A robot's forearm is an open frame with a cast cover on each side. The joint between frame and cover must keep out water at 1 m depth.

Datum: centre of the large round end; x along the forearm, y across.

- Cover outline: radius 37.5 about the datum and radius 6 about (-241, ±35.5), joined by tangents.
- The cover's rim is 2 mm wide. The frame's opening begins 4 mm or more inside the outline. At each screw, frame and cover both have a boss of 5 mm radius, joined to the wall. At (32.5, 0) a round recess in the frame, of 28 mm radius about the datum, cuts the frame's boss back to 4.5 mm.
- Seven M3 screws at (32.5, 0), (-8, ±32.6), (-125.9, ±34.6) and (-241.7, ±36.2). Round each, a metal stop of 5.4 mm diameter holds the cover 1.15 mm off the frame.
- Covers come off for service and go back on.
- Oil, grease, washing water.
- 6,000 a year, two on each robot.

The stops fix the gap at 1.15 mm, so thickness decides the squeeze. A sheet of 1.5 mm is compressed by 0.35 mm, or 23%. At 40 Shore A that closes on a milled face without bowing a light cover between its screws. Nitrile rubber stands the oil and grease.

The band is 3.9 mm wide. It covers the 2 mm rim with some to spare, within the 4 mm that the frame offers. Its outer edge is cut 0.1 mm inside the outline. The cover's 5° draft takes as much off its rim, so the two are flush until the squeeze bulges the rubber out by a few tenths of a millimetre.

Water can follow a screw, so the seal has to pass inside the screws. At each one the band swells inward and leaves 3 mm of rubber between the hole and the inside. The bosses squeeze 2.2 mm of it, a little more than the rim does elsewhere; the last 0.8 mm hangs free. At (32.5, 0) the frame's recess leaves only 1.7 mm squeezed. That still seals: at a modulus of about 1.5 MPa, 23% presses with some 3 bar, and water at 1 m with 0.1 bar. The holes are 5.6 mm, 0.2 over the stops, which also locate the gasket while the cover goes on.

A flat outline at 6,000 a year is quick to cut from sheet with a steel-rule die. It's symmetrical about its length, so one shape serves both sides.

The part in build123d (millimetres):

```python
"""Forearm gasket."""

from collections import namedtuple
from functools import cache
from math import acos, atan2, cos, degrees, hypot, radians, sin, tan
from build123d import *

WALL = 4
STOCK = 1
LEAD_IN = 0.5
GASKET = 1.5
COVER_STOPS = {3: 5.4, 4: 7}
PITCH = {3: 0.5, 4: 0.7, 5: 0.8, 6: 1, 8: 1.25, 12: 1, 16: 1.5}
CLEARANCE = {3: 3.4, 4: 4.5, 5: 5.5, 6: 6.6, 8: 9}
HEAD = {3: 5.5, 4: 7, 5: 8.5, 6: 10, 8: 13}
FOREARM_HALF = 46
FOREARM_COVER = [(0, 0, 37.5), (-241, 35.5, 6), (-241, -35.5, 6)]


def side(z):
    return Plane.XY.offset(z)


def on(plane, u=0, v=0, way=1):
    """A place on a plane, its Z along the plane's normal or (way -1) against it."""
    return plane.location * Pos(u, v) * Rot(0 if way > 0 else 180, 0, 0)


def polar(r, angle):
    return r * cos(radians(angle)), r * sin(radians(angle))


def corners_of(size, about=(0, 0)):
    return [(about[0] + i * size[0] / 2, about[1] + j * size[1] / 2) for i, j in ((1, 1), (-1, 1), (-1, -1), (1, -1))]


def wrapped(circles, inset=0):
    """The outline that runs anticlockwise round circles (x, y, r) on their tangents; a negative r is a hollow."""
    circles = [(x, y, r - inset) for x, y, r in circles]
    pairs = list(zip(circles, circles[1:] + circles[:1]))
    normals = [degrees(atan2(b[1] - a[1], b[0] - a[0]) - acos((a[2] - b[2]) / hypot(b[0] - a[0], b[1] - a[1]))) for a, b in pairs]
    at = lambda c, angle: Vector(c[0], c[1]) + Vector(polar(c[2], angle))
    with BuildSketch() as sketch:
        with BuildLine():
            for k, (a, b) in enumerate(pairs):
                turn = (normals[k] - normals[k - 1]) % 360 - (360 if a[2] < 0 else 0)
                ThreePointArc(at(a, normals[k - 1]), at(a, normals[k - 1] + turn / 2), at(a, normals[k]))
                Line(at(a, normals[k]), at(b, normals[k]))
        make_face()
    return upward(sketch.face())


def rounded(corners, inset=0):
    """An anticlockwise polygon with a radius at each corner (x, y, r)."""
    points, runs = [Vector(x, y) for x, y, _ in corners], []
    for k, (point, (_, _, r)) in enumerate(zip(points, corners)):
        come, go = (point - points[k - 1]).normalized(), (points[(k + 1) % len(points)] - point).normalized()
        half = atan2(come.cross(go).Z, come.dot(go)) / 2
        inward = Vector(0, 0, 1).cross(come + go).normalized()
        point, r = point + inward * (inset / cos(half)), r and (r if half > 0 else -r) - inset
        runs.append([point - come * r * tan(half), point + inward * r * (1 / cos(half) - 1), point + go * r * tan(half)] if r else [point])
    with BuildSketch() as sketch:
        with BuildLine():
            for k, run in enumerate(runs):
                Line(runs[k - 1][-1], run[0])
                if len(run) > 1:
                    ThreePointArc(*run)
        make_face()
    return upward(sketch.face())


def upward(face):
    return face if face.normal_at().Z > 0 else -face


def oblong(x, y, wide, high, r=0):
    return rounded([(u, v, r) for u, v in corners_of((wide, high), (x, y))])


def tongue(r):
    return wrapped([(0, 0, r), (16, 0, r + 0.5)])


def disc(x, y, d):
    with BuildSketch() as sketch:
        with Locations((x, y)):
            Circle(d / 2)
    return sketch.face()


def pierced(face, openings):
    with BuildSketch() as sketch:
        add(face)
        for opening in openings:
            add(opening, mode=Mode.SUBTRACT)
    return upward(sketch.face())


def prism(face, plane, length, taper=0):
    with BuildPart() as part:
        extrude(plane * (face if length > 0 else -face), abs(length), taper=taper)
    return part.part


def turned(profile):
    points = [p for k, p in enumerate(profile) if p != profile[k - 1]]
    with BuildPart() as part:
        with BuildSketch(Plane.XZ):
            with BuildLine():
                Polyline(*points, close=True)
            make_face()
        revolve(axis=Axis.Z)
    return part.part


def tube(bore, d, z0, z1):
    return turned([(bore / 2, z0), (d / 2, z0), (d / 2, z1), (bore / 2, z1)])


Facing = namedtuple("Facing", "place region high")
Seat = namedtuple("Seat", "place steps")  # steps: (diameter, depth, whether it is a fit)
Drilling = namedtuple("Drilling", "place d depth kind blind")  # kind: drill, flat, ream or tap
Undercut = namedtuple("Undercut", "place d high way_in")  # a round face that is wider than the way in to it
Teeth = namedtuple("Teeth", "place gap r count high")
Keyway = namedtuple("Keyway", "place wide to high")  # through a hub
Rim = namedtuple("Rim", "place region high")  # a cover's sealing face, round the stops that stand on it


def pilot_of(hole):
    """Diameter and depth of the drill that makes or starts a hole."""
    if hole.kind == "tap":
        return round(hole.d - PITCH[hole.d] + 0.01, 1), hole.depth + (3 * PITCH[hole.d] if hole.blind else 0.5)
    if hole.kind == "ream":
        return round(hole.d - 0.2, 1) if hole.d < 13 else int(2 * hole.d) / 2, hole.depth + 1
    return hole.d, hole.depth + (0 if hole.blind else 0.5)


@cache
def hole_body(d, depth, kind, blind):
    pilot, deep = pilot_of(Drilling(None, d, depth, kind, blind))
    full = depth if blind else deep
    point = 0 if kind == "flat" else pilot / 2 / tan(radians(70))
    return turned([(0, 0.2), (0, -deep - point), (pilot / 2, -deep), (pilot / 2, -full), (d / 2, -full), (d / 2, 0.2)])


def seat_body(seat, stock=0, over=2):
    """What a stepped bore takes away; with stock, the core that casts it."""
    profile, top = [(0, over)], 0
    for d, depth, fit in seat.steps:
        lead, r = LEAD_IN * (fit is True and not stock), d / 2 - stock
        profile += [(r + lead, over if not top else stock - top)] + [(r + lead, -top), (r, -top - lead)] * bool(lead) + [(r, stock - depth)]
        top = depth
    return seat.place * turned(profile + [(0, stock - top)])


def machine(features):
    """Cuts faces, seats and holes in the part that is being built."""
    for f in features:
        if isinstance(f, (Facing, Rim)):
            add(f.place * prism(f.region, Plane.XY, f.high), mode=Mode.SUBTRACT)
        elif isinstance(f, Seat):
            add(seat_body(f), mode=Mode.SUBTRACT)
        elif isinstance(f, Undercut):
            add(f.place * tube(0, f.d, 0, f.high), mode=Mode.SUBTRACT)
        elif isinstance(f, Teeth):
            gap = prism(f.gap, Plane.XY, f.high)
            add([f.place * Rot(0, 0, 360 * k / f.count) * gap for k in range(f.count)], mode=Mode.SUBTRACT)
        elif isinstance(f, Keyway):
            add(f.place * prism(oblong(f.to / 2, 0, f.to, f.wide), Plane.XY, f.high), mode=Mode.SUBTRACT)
    for kind in ("flat", "drill", "ream", "tap"):
        if holes := [f.place * hole_body(*f[1:]) for f in features if isinstance(f, Drilling) and f.kind == kind]:
            add(holes, mode=Mode.SUBTRACT)


def seen_from(place, features):
    return [f._replace(place=place.inverse() * f.place) for f in features]


OVER = Rot(180, 0, 0)


class Screws:
    """A screwed joint: points on its face, whose Z is toward the heads; grip is the thickness that they clamp."""

    def __init__(self, plane, points, size, length, grip, way=1, washer=0):
        plane = plane if isinstance(plane, Plane) else Plane(plane)
        self.spots, self.points, self.size, self.length, self.grip = points, [p[:2] for p in points], size, length, grip
        self.places = [on(plane, p[0], p[1], way) * Rot(0, 0, way * p[2] if len(p) > 2 else 0) for p in points]
        self.seats = [p * Pos(0, 0, grip) for p in self.places]
        self.heads = [p * Pos(0, 0, washer) for p in self.seats]
        self.thread = round(length - grip - washer + 2 * PITCH[size], 1)

    def tapped(self, through=0):
        return [Drilling(p, self.size, through or self.thread, "tap", not through) for p in self.places]

    def tapped_from_behind(self, through):
        return [Drilling(p * Pos(0, 0, -through) * OVER, self.size, through, "tap", False) for p in self.places]

    def clear(self, from_face=False, more=0):
        return [Drilling(p * OVER if from_face else h, CLEARANCE[self.size], self.grip + more, "drill", False) for p, h in zip(self.places, self.seats)]

    def sunk(self, depth, play=1):
        return [Drilling(h * Pos(0, 0, depth), HEAD[self.size] + play, depth, "flat", True) for h in self.seats]

    def bosses(self, z0=None, z1=STOCK + 1, r=None, tie=0):
        """Metal round the screws, drawn out by tie toward the wall that they stand at."""
        r, z0 = r or self.size + 1.5, -self.thread - 3 * PITCH[self.size] - 3.5 if z0 is None else z0
        return [p * prism(wrapped([(0, 0, r), (tie, 0, r + 1)]) if tie else disc(0, 0, 2 * r), side(z0), z1 - z0) for p in self.places]


def along_rim(face, inset, near):
    """Points (x, y, outward angle) that stand inset from an outline, next to the given ones."""
    spots = []
    for point in map(Vector, near):
        edge = face.outer_wire().closest_points(point)[0]
        out = (edge - point).normalized()
        spots.append((round(edge.X - inset * out.X, 1), round(edge.Y - inset * out.Y, 1), degrees(atan2(out.Y, out.X))))
    return spots


FOREARM_COVERS_AT = [on(side(way * FOREARM_HALF), way=way) for way in (1, -1)]
FOREARM_COVER_SPOTS = along_rim(wrapped(FOREARM_COVER), 5, [(30, 0)] + [(x, way * y) for x, y in ((-8, 30), (-126, 30), (-243, 37.5)) for way in (1, -1)])
FOREARM_COVER_SCREWS = [Screws(p, FOREARM_COVER_SPOTS, 3, 8, 3) for p in FOREARM_COVERS_AT]
Plate = namedtuple("Plate", "outline thick features")


def plate_of(outline, thick, place=Location(), screws=(), openings=(), features=()):
    """A flat piece: its outline less the openings and the screws' holes, and what is machined afterwards."""
    holes = [disc(*flat_on(place, p), CLEARANCE[s.size]) for s in screws for p in s.places]
    return Plate(pierced(outline, [*openings, *holes]), thick, seen_from(place, features))


def flat_on(place, other):
    return tuple((place.inverse() * other).position)[:2]


def cut_from(plate):
    with BuildPart() as part:
        extrude(plate.outline, plate.thick)
        machine(plate.features)
    return part.part


def gasket_of(outer, inner, screws):
    """It runs unbroken round the inside of its cover's stops."""
    hole = COVER_STOPS[screws.size] + 0.2
    with BuildSketch() as window:
        add(inner)
        add([Pos(x, y) * Rot(0, 0, angle) * tongue(hole / 2 + 3) for x, y, angle in screws.spots], mode=Mode.SUBTRACT)
    return plate_of(outer, GASKET, openings=[window.faces().sort_by(SortBy.AREA)[-1], *(disc(*p, hole) for p in screws.points)])


@cache
def make_forearm_gasket():
    return cut_from(gasket_of(wrapped(FOREARM_COVER, 0.1), wrapped(FOREARM_COVER, WALL), FOREARM_COVER_SCREWS[0]))


result = make_forearm_gasket()
```
